- A physio lifts the arm of a therapy machine by this, about 10 kg, often with one hand, while the other works a plunger.
- Datum: x from the column's axis toward the machine's head, y across, z up from the head's support bar.
- It joins two upright stainless plates. Their outer faces are at y = ±25; each covers x = -10 to 20 and z = 48 to 85.
- A washer on the column tops out at z = 84.
- The head's housing begins at x = 22 (z = 94) and x = 27 (z = 135).
- 300 needed a year.

The lift should pass over the column, so the handle is a stirrup that spans it. One length of 14 × 1.5 mm stainless tube gets four equal 90° bends of 21 mm radius, and its square-cut ends butt against the plates for welding.

The legs stand 136 mm apart, which leaves 94 mm of straight grip for a hand. With its rubber sleeve on, the grip's underside is 41 mm above the washer. Upright legs would leave only about 19 mm between sleeve and housing, so the stirrup leans back 22° and opens that gap to 41 mm.

Strength is no issue: 100 N in the middle of the grip gives 100 × 136 / 4 = 3.4 N·m, or 20 MPa. The hand is: a bare 14 mm tube is at least 5 mm too thin, as handbooks ask for 19 mm or more on a handle that lifts 9 to 18 kg. So the grip has a firm rubber sleeve, 14 mm inside, 20 mm outside and 94 mm long, slit along its length and glued on after welding. The sleeve goes on the parts list as a piece of its own, so the program below builds the tube alone.

The part in OpenSCAD (millimetres):

```openscad
// Lifting handle.

$fn = 96;
eps = 0.01;

HUB_D = 40;
CHEEK_T = 5;
// a stirrup over the column that leans back, away from the head's housing
HANDLE = [14, 1.5];  // diameter, wall
HANDLE_R = 21;
HANDLE_W = 136;
HANDLE_L = 64;
HANDLE_Z = 76;
HANDLE_LEAN = 22;

module bend(d) {
    rotate_extrude(angle = 90) translate([HANDLE_R, 0]) circle(d = d);
}

// The stirrup flat in XY, its feet on the x axis; extra lengthens the open ends.
module bent_rod(d, extra = 0) {
    foot = HUB_D / 2 + CHEEK_T - extra;
    bend_x = HANDLE_W / 2 - HANDLE_R;

    for (s = [0, 1]) mirror([s, 0, 0]) {
        translate([foot, 0, 0]) rotate([0, 90, 0])
            cylinder(d = d, h = bend_x - foot + eps);
        translate([bend_x, HANDLE_R, 0]) rotate([0, 0, -90]) bend(d);
        translate([HANDLE_W / 2, HANDLE_R - eps, 0]) rotate([-90, 0, 0])
            cylinder(d = d, h = HANDLE_L - 2 * HANDLE_R + 2 * eps);
        translate([bend_x, HANDLE_L - HANDLE_R, 0]) bend(d);
    }
    // grip bar
    translate([-bend_x - eps, HANDLE_L, 0]) rotate([0, 90, 0])
        cylinder(d = d, h = 2 * (bend_x + eps));
}

module handle() {
    translate([0, 0, HANDLE_Z]) rotate([0, -HANDLE_LEAN, 0]) rotate([90, 0, 90])
        difference() {
            bent_rod(HANDLE[0]);
            bent_rod(HANDLE[0] - 2 * HANDLE[1], extra = 1);
        }
}

handle();  // the grip's rubber sleeve, 20 mm outside, is a piece of its own, glued on after welding
```
